- Turns air pressure into a 13 mm stroke that pulls a clamp shut and pushes it open. Datum: the piston's rear face, z = 0.
- Cylinder: 20 mm bore, 7 bar on either side; 20.5 mm from the rear stop to the rod bush, of which a front buffer takes 1 mm. O-ring 16.5 x 2 mm.
- Rod bush: 8 mm bore, with a lip seal behind it.
- Cross piece at the front: a 7 mm seat, 1.2 mm deep, floor at z = 32.5, then an M4 thread.
- Joining screw: countersunk M4 x 35, 9 mm head, plain for the first 15 mm, put in from the rear at 2.5 N·m. An O-ring 4 x 1 mm seals it.
- The rear stop has a 9.4 mm lip that reaches 0.9 mm past z = 0.
- Forces: 185 N pull, 220 N push, an estimated 85 N sideways.
- Needed: 3,000 a year.

Head and rod in one piece need no joint between them and run true, because all the sliding diameters are turned in one chucking. The screw passes through a 4.2 mm hole, which leaves the 7.96 mm rod a wall of 1.9 mm.

The tight spot is the rod's end. Its 6.94 mm spigot is 1.4 mm long in a 1.2 mm seat, so it bears on the floor with 20 mm². At 2.5 N·m the screw pulls about 3,100 N, or 155 MPa. That asks for 7075-T6, with a yield near 500 MPa. It is anodised for wear.

The head is 6.5 mm long, all that the stroke leaves, with a 2.6 mm O-ring groove. At the rear a 10 mm counterbore sinks the screw head by 2 mm and lets the stop's lip in. Below the countersink, a 5.6 mm pocket presses the small O-ring onto the screw's plain shank; on thread it would leak. A 1.2 mm taper before the spigot leads the rod through bush and seal.

The model, in CadQuery:

```python
"""Piston."""

import cadquery as cq

BREAK = 0.3  # lead-ins and broken edges
BORE, STROKE = 20, 13
BORE_END = 32.5
ROD_D, ROD_PLAY = 8, 0.04
BUSH_T = 1
PAD_T = 1
PISTON_D, PISTON_T = BORE - 0.1, 6.5
PISTON_RING, PISTON_GROOVE_W = (16.5, 2), 2.6
SPIGOT_D, SPIGOT_L, SPIGOT_PLAY, SPIGOT_BREAK = 7, 1.4, 0.06, 0.2  # its end bears on the floor of its seat with 20 mm2
SPIGOT_SEAT_L, ROD_LEAD = 1.2, 1.2
PISTON_SCREW_HEAD = 9
PISTON_HOLE = 4.2
PISTON_SCREW_SINK, PISTON_SINK_D = 2, 10  # its head lies below the piston's face
SCREW_RING_SEAT_D = 5.6
SCREW_RING_SEAT_L = PISTON_SCREW_SINK + 3.9
CROSS_BELOW = 8.7
PIVOT_Z = 73
CAM_CLOSED = 22
PISTON_Z = BORE_END - BUSH_T - PAD_T - STROKE - PISTON_T
CAM_PIN_Z = PIVOT_Z - CAM_CLOSED
ROD_END = CAM_PIN_Z - CROSS_BELOW + SPIGOT_SEAT_L


def turned(profile):
    """A solid of revolution about z from (radius, z) points."""
    return cq.Workplane("XZ").polyline(profile).close().revolve(360, (0, 0, 0), (0, 1, 0))


def piston_profile():
    """The outside, from the rear face to the end of the rod's spigot."""
    r, rod, end = PISTON_D / 2, (ROD_D - ROD_PLAY) / 2, ROD_END - PISTON_Z
    spigot, neck = (SPIGOT_D - SPIGOT_PLAY) / 2, end - SPIGOT_L
    return [(r - BREAK, 0), (r, BREAK), (r, PISTON_T - BREAK), (r - BREAK, PISTON_T), (rod, PISTON_T), (rod, neck - ROD_LEAD),
            (spigot, neck), (spigot, end - SPIGOT_BREAK), (spigot - SPIGOT_BREAK, end)]


apex, mouth, seat, hole = PISTON_SCREW_HEAD / 2 + PISTON_SCREW_SINK, PISTON_SINK_D / 2, SCREW_RING_SEAT_D / 2, PISTON_HOLE / 2
outside = piston_profile()
inside = [(hole, outside[-1][1]), (hole, SCREW_RING_SEAT_L), (seat, SCREW_RING_SEAT_L), (seat, apex - seat), (mouth, apex - mouth), (mouth, 0)]
groove = (
    cq.Workplane("XY")
    .workplane(offset=PISTON_T / 2)
    .circle(BORE / 2)
    .circle(PISTON_RING[0] / 2)
    .extrude(PISTON_GROOVE_W / 2, both=True)
)
piston = turned(outside + inside).cut(groove)

result = piston
```
